Inside a transceiver, two optical units are pressed up toward the housing's ceiling by soft thermal pads below them. Their metal bodies carry signal ground and must not touch the housing, which is case ground. We need a spacer for each unit, 100,000 a year.

The ceiling is flat plated zinc. The units' tops lie 0.2 mm below it. One unit is a box 8.5 mm long and 5.6 mm wide. The other is a lying cylinder 5.2 mm in diameter and 5 mm long. The spacer goes onto the ceiling before the units, with the housing open side up, and must stay put while they are laid in. It sees a steady light squeeze and up to about 80 °C. Voltages are a few volts.

The gap sets the thickness at 0.2 mm, and a few volts ask little of the insulator. Polyester film is stiff enough to keep that thickness under the pads' push and stands the temperature. A self-adhesive grade stays on the ceiling while the units go in.

One size serves both units: 5 x 5 mm. That covers the cylinder's full length. Under the larger box it supports the middle, and the rest of the box keeps a 0.2 mm air gap to the ceiling.

The corners are rounded to 0.5 mm so that they don't lift. A steel-rule die cuts it from the roll in one stroke.

The model, in CadQuery:

```python
"""Shim."""

import cadquery as cq

SEAM = 1.3  # the cover's thickness
AXIS = 4.7  # height of the fibres
CEILING = 7.5
PAD_SIZE = 5
PAD_R = 0.5
PAD_GAP = 0.8
UNIT_H = 2 * (AXIS - SEAM - PAD_GAP)  # each optical unit is clamped between a pad on the cover and a shim on the ceiling
SHIM_T = CEILING - AXIS - UNIT_H / 2  # the shims insulate the units' cans from the case
length = PAD_SIZE
width = PAD_SIZE
thickness = SHIM_T

pad = (
    cq.Workplane("XY")
    .rect(length, width)
    .extrude(thickness)
    .edges("|Z")
    .fillet(PAD_R)
)

result = pad
```
